A robot arm stands on a steel pedestal, and this part is the upright wall between the pedestal's two flat rings.

- Both rings are 880 mm outside and 580 mm inside, on one vertical axis, with 455.95 mm between their faces.
- The 580 mm opening must stay free, as a fitter bolts the robot's first joint from below through it.
- Eight floor anchors stand in the lower ring at 395 mm radius. Each needs 30 mm of spanner room all round.
- Load from above: 700 kg, a tilting moment of 8,700 N m and a twist of 5,920 N m.
- Four upright ribs will be joined to the outside.
- Coolant drips on it in a machine hall.
- 1,000 a year.

The opening asks for more than 290 mm of inside radius, and the anchors for less than 365 outside. A round tube of 650 mm outside diameter sits between: its wall is 29 mm back from the opening's edge and 70 mm from the anchors' centres, so both ring welds can be reached.

No stock tube is needed. I cut a flat strip of S235 by laser, roll it and weld one seam; S235 welds to the rings without preheating. It is painted after the pedestal is welded together.

The wall is 6.35 mm. Tilting stresses it by 8,700,000/(π × 322² × 6.35) = 4 MPa, and the twist adds about 1.4 MPa in shear, so strength doesn't set it. The ends are plain and square, and the height fills the 455.95 mm between the rings.

The model, in CadQuery:

```python
"""Riser shell."""

import cadquery as cq

RISER_H = 500

RISER_TOP_T = 25
RISER_FOOT_T = 19.05
RISER_R = 325
RISER_WALL = 6.35
SHELL_H = RISER_H - RISER_TOP_T - RISER_FOOT_T

result = cq.Workplane("XY").circle(RISER_R).circle(RISER_R - RISER_WALL).extrude(SHELL_H)
```
